This part carries the right front wheel of a small robot car and turns with it to steer, up to 30° each way. From the point where steering axis and wheel axis cross, fixed plates lie 10 mm above and 12 mm below, each with a bush through which a 2.5 x 8 mm thread-forming screw enters this part by 5.7 mm; two 5 x 10 x 4 mm bearings sit on the wheel axis, and the wheel's hub, 17.6 mm across, begins 8 mm outboard. A track rod's ball, 6 mm high on an M3 screw, has its centre 16.5 mm forward, 11 mm outboard and 6.5 mm down, and pulls or pushes across the car with 96 N straight ahead and 250 N at full lock when the servo stalls; the car runs indoors, and 2,000 are needed a year.

Bearing seats, steering pivots and an offset arm in one piece suit a moulding, and the stalled servo asks for glass-filled nylon. The mould parts at axle height, with draft both ways.

The barrel is 14 mm across and 13.5 mm long. Its 9.99 mm seats lie on either side of a shoulder. They are 0.01 mm under the bearings, a light push of some 50 N each. At 0.08 mm under, in this nylon each bearing would take some 400 N to press in and could lose its running play. So light a fit needn't hold the bearings: the wheel's axle keeps them in. The pivot screws enter over that shoulder, where the bore is only 8 mm and leaves enough depth. The column stops 0.15 mm short of each plate.

The ball hangs under a 4 mm arm, so its force twists the arm. A web of the same thickness joins the ball's eye to the barrel and carries that twist. The ball's screw goes into a 6 mm brass insert, since it is loaded sideways. A notch with R1.5 clears the hub by 1 mm at its side and 0.7 mm at the corner. Beside it I estimate 90 MPa at full lock, which must be tested on moist nylon.

The part in CadQuery (millimetres):

```python
"""Right knuckle."""

import math
import cadquery as cq

TYRE_R = 34
AXLE_Z = TYRE_R
FLOOR_Z = 22  # top of the chassis
CROSS_POST_H = 22
CROSS_Z = FLOOR_Z + CROSS_POST_H
TRACK_ARM = (-16.5, 11)  # outboard of the kingpins, inside the rims: at lock the inner wheel turns 29 degrees and the outer 22, where Ackermann's rule gives 21
KNUCKLE_ARM_Z = (-1.5, 2.5)  # from the axle: the drag ball stands on its arm, the track balls hang under theirs
BALL_INSERT_D, BALL_INSERT_L = 4, 6  # each ball has a screw of its own and bears on a brass insert M3, set hot
BALL_BOSS_Z = KNUCKLE_ARM_Z[1] - BALL_INSERT_L
KNUCKLE_Y, KNUCKLE_R, KNUCKLE_PLAY = (-6, 7.5), 7, 0.15
KNUCKLE_ROOT_R = 5
KNUCKLE_EYE_R = 4
TRACK_WEB_Y, TRACK_WEB_R, HUB_NOTCH_R = -4, 12, 1.5  # a web from the track arm's eye to the barrel carries the twist of the ball that hangs under it
BEARING_D = 10
BEARING_W = 4
BEARING_SEAT_D = BEARING_D - 0.01  # a light push; the wheel's axle keeps both bearings against the shoulder


def turned(profile, origin=(0, 0, 0), plane="XZ"):
    """A solid of revolution about the plane's y axis from corners (r, height)."""
    return cq.Workplane(plane, origin=origin).polyline(profile).close().revolve(360, (0, 0, 0), (0, 1, 0))


KNUCKLE_TOP, KNUCKLE_BOTTOM = CROSS_Z - AXLE_Z - KNUCKLE_PLAY, FLOOR_Z - AXLE_Z + KNUCKLE_PLAY
KNUCKLE_BORE_R, KINGPIN_PILOT = 4, 2


def knuckle_bore():
    """Two bearing seats and the shoulder between them."""
    (a, b), r = KNUCKLE_Y, BEARING_SEAT_D / 2
    profile = [
        (0, a - 1),
        (r + 0.3, a - 1),
        (r + 0.3, a + 0.15),
        (r, a + 0.45),
        (r, a + BEARING_W),
        (KNUCKLE_BORE_R, a + BEARING_W),
        (KNUCKLE_BORE_R, b - BEARING_W),
        (r, b - BEARING_W),
        (r, b - 0.45),
        (r + 0.3, b - 0.15),
        (r + 0.3, b + 1),
        (0, b + 1),
    ]
    return turned(profile, plane="XY")


def kingpin_pilots():
    """Cored for the thread-forming kingpin screws."""
    r = KINGPIN_PILOT / 2
    return turned([(0, KNUCKLE_BOTTOM), (r + 0.07, KNUCKLE_BOTTOM), (r - 0.08, 0), (r + 0.05, KNUCKLE_TOP), (0, KNUCKLE_TOP)])


def knuckle_arm(height):
    """The track arm and its web, with a notch for the wheel's hub, drafted upwards from the axle's plane."""
    x, y = TRACK_ARM
    front = x - KNUCKLE_EYE_R
    notch_x, notch_y = -9.8, 7.2
    # direction from the eye's centre to where the arm's outboard flank touches it
    lean = math.atan2(-x, y) + math.asin((KNUCKLE_ROOT_R - KNUCKLE_EYE_R) / math.hypot(x, y))
    middle = (math.pi + lean) / 2

    def on_eye(angle):
        return (x + KNUCKLE_EYE_R * math.cos(angle), y + KNUCKLE_EYE_R * math.sin(angle))

    return (
        cq.Workplane("XY")
        .moveTo(0, TRACK_WEB_Y)
        .lineTo(front + TRACK_WEB_R, TRACK_WEB_Y)
        .tangentArcPoint((-TRACK_WEB_R, TRACK_WEB_R))
        .lineTo(front, y)
        .threePointArc(on_eye(middle), on_eye(lean))
        .lineTo(notch_x, (KNUCKLE_ROOT_R - notch_x * math.cos(lean)) / math.sin(lean))
        .lineTo(notch_x, notch_y + HUB_NOTCH_R)
        .tangentArcPoint((HUB_NOTCH_R, -HUB_NOTCH_R))
        .lineTo(0, notch_y)
        .close()
        .extrude(height, taper=1)
    )


(low, high), (inboard, outboard) = KNUCKLE_ARM_Z, KNUCKLE_Y

barrel = cq.Workplane("XZ", origin=(0, inboard, 0)).circle(KNUCKLE_R).extrude(inboard - outboard)
ends = (  # draft on the barrel's ends
    cq.Workplane("YZ")
    .polyline([(y + way * 0.01 * abs(z), z) for y, way, zs in ((inboard, 1, (10, 0, -10)), (outboard, -1, (-10, 0, 10))) for z in zs])
    .close()
    .extrude(10, both=True)
)
ball_boss = turned(
    [(0, BALL_BOSS_Z), (KNUCKLE_EYE_R - 0.3, BALL_BOSS_Z), (KNUCKLE_EYE_R - 0.2, low), (0, low)],
    origin=(*TRACK_ARM, 0),
)
kingpin_posts = turned([(0, KNUCKLE_BOTTOM), (2.9, KNUCKLE_BOTTOM), (3.4, -5), (3.1, 5), (2.9, KNUCKLE_TOP), (0, KNUCKLE_TOP)])
ball_hole = cq.Workplane("XY").center(*TRACK_ARM).circle(BALL_INSERT_D / 2).extrude(10, both=True)

result = (
    barrel.intersect(ends)
    .union(knuckle_arm(high))
    .union(knuckle_arm(-low).mirror("XY"))
    .union(ball_boss)
    .union(kingpin_posts)
    .cut(knuckle_bore())
    .cut(kingpin_pilots())
    .cut(ball_hole)
)
```
